A tool spindle with a Ø17 journal turns in two 6003 ball bearings, whose facing sides stand 6 mm apart. This piece keeps their inner rings at that distance while a lock nut clamps the stack with about 5 kN. The inner rings' side faces end at Ø22.8. A second ring, Ø31 inside, does the same for the outer rings and stands still. If the two differ in length, the clamping forces load the balls. The place is closed, but the machine is wiped down and can't be oiled afterwards. 25 a year.

Length is what matters here. Both rings are ground to 6 mm together, in one setting on the grinder, so they come out equal whatever the exact figure is. The clamping force then passes from ring to ring and not through the balls.

The bore is 17.1 mm: it slides over the journal, and leaves the bearings to centre the spindle. The outside is Ø21, which stays on the inner rings' faces and keeps 5 mm clear of the ring that stands still. The section left is 117 mm², so 5 kN presses it with about 43 MPa, which 303 stainless takes easily, and it doesn't rust where nobody can reach it.

It is turned from bar with a little stock on its length, then ground. It has no other features, since both end faces must bear fully.

The part in build123d (millimetres):

```python
"""Bearing spacer. Ground to one length with the outer spacer, so that neither the nut nor the retainer loads the balls."""

from build123d import *

PLATFORM_T = 20
PLATFORM_HUB_DROP = 20
PLATFORM_LEDGE = 2
BEARING_6003 = (17, 35, 10)
INNER_LAND_D = 21
RETAINER_SPIGOT = 2.2
RETAINER_GAP = 0.2
RETAINER_Z = PLATFORM_T / 2 + RETAINER_GAP
BEARING_LOW = PLATFORM_LEDGE - PLATFORM_HUB_DROP
BEARING_TOP = RETAINER_Z - RETAINER_SPIGOT
BEARING_HIGH = BEARING_TOP - BEARING_6003[2]
BEARING_GAP = BEARING_HIGH - BEARING_LOW - BEARING_6003[2]


class Turned(BasePartObject):
    """A profile of (diameter, z), turned about Z."""

    def __init__(self, *profile, mode=Mode.ADD):
        face = Face(Wire.make_polygon([(d / 2, 0, z) for d, z in profile]))
        super().__init__(Solid.revolve(face, 360, Axis.Z), mode=mode)


class Ring(Turned):
    def __init__(self, bore, outside, z0, z1, mode=Mode.ADD):
        super().__init__((bore, z0), (outside, z0), (outside, z1), (bore, z1), mode=mode)


INNER_SPACER = (BEARING_6003[0] + 0.1, INNER_LAND_D)

with BuildPart() as ring:
    Ring(*INNER_SPACER, 0, BEARING_GAP)

result = ring.part
```
